Two of these fasten a round sheet-steel guard over a tug's safety scanner, so that the guard lifts off for cleaning.

All sizes are from the guard's axis.
- The guard is 3 mm steel, 85 mm inside radius, and weighs about 2.2 kg.
- It is lowered onto a flat 6 mm shelf of 84.5 mm radius. An M5 × 12 screw comes up through the shelf at 71 mm, left and right.
- Inside, the scanner's cradle has screw heads that stand out to 57.1 mm on the same two sides, above the shelf. The guard has to pass them on its way down.
- No tool or hand reaches inside once the guard is on.
- 240 a year, indoors.

With no access inside, the thread has to belong to the guard. Each lug is a small 6 mm S235 plate, tapped M5 and welded to the guard's inner face. The screw has 6 mm left after the shelf, and the lug uses all of it.

The outer edge is cut to the guard's 85 mm radius, so it lies against the sheet over its full 30 mm width and welds without a gap to fill. The inner edge is straight, 60 mm from the axis. It passes the cradle's screw heads with 2.9 mm to spare and still leaves 11 mm from the thread's centre to the edge.

Two lugs share 2.2 kg, so load decides nothing. The laser cuts the outline, and the hole is drilled and tapped.

The part in FreeCAD (millimetres):

```python
"""Drum lug."""

import math

import FreeCAD as App
import Part
from FreeCAD import Vector

DRUM_R = 88
DRUM_T = 3
LUG_T, LUG_W, LUG_IN, LUG_X = 6, 30, 60, 71
DOWN = Vector(0, 0, -1)


def drill(shape, places, d, depth):
    """Holes that go down from their places."""
    for place in places:
        shape = shape.cut(Part.makeCylinder(d / 2, depth, place, DOWN))
    return shape


# Outline with its outer end on the inside of the drum
r = DRUM_R - DRUM_T
y = LUG_W / 2
x = math.sqrt(r**2 - y**2)
sides = Part.makePolygon([Vector(x, y, 0), Vector(LUG_IN, y, 0), Vector(LUG_IN, -y, 0), Vector(x, -y, 0)])
end = Part.Arc(Vector(x, -y, 0), Vector(r, 0, 0), Vector(x, y, 0)).toShape()
profile = Part.Face(Part.Wire(sides.Edges + [end]))

lug = profile.extrude(Vector(0, 0, LUG_T))
lug = drill(lug, [Vector(LUG_X, 0, LUG_T)], 5, LUG_T)

result = lug
Part.show(result)
```
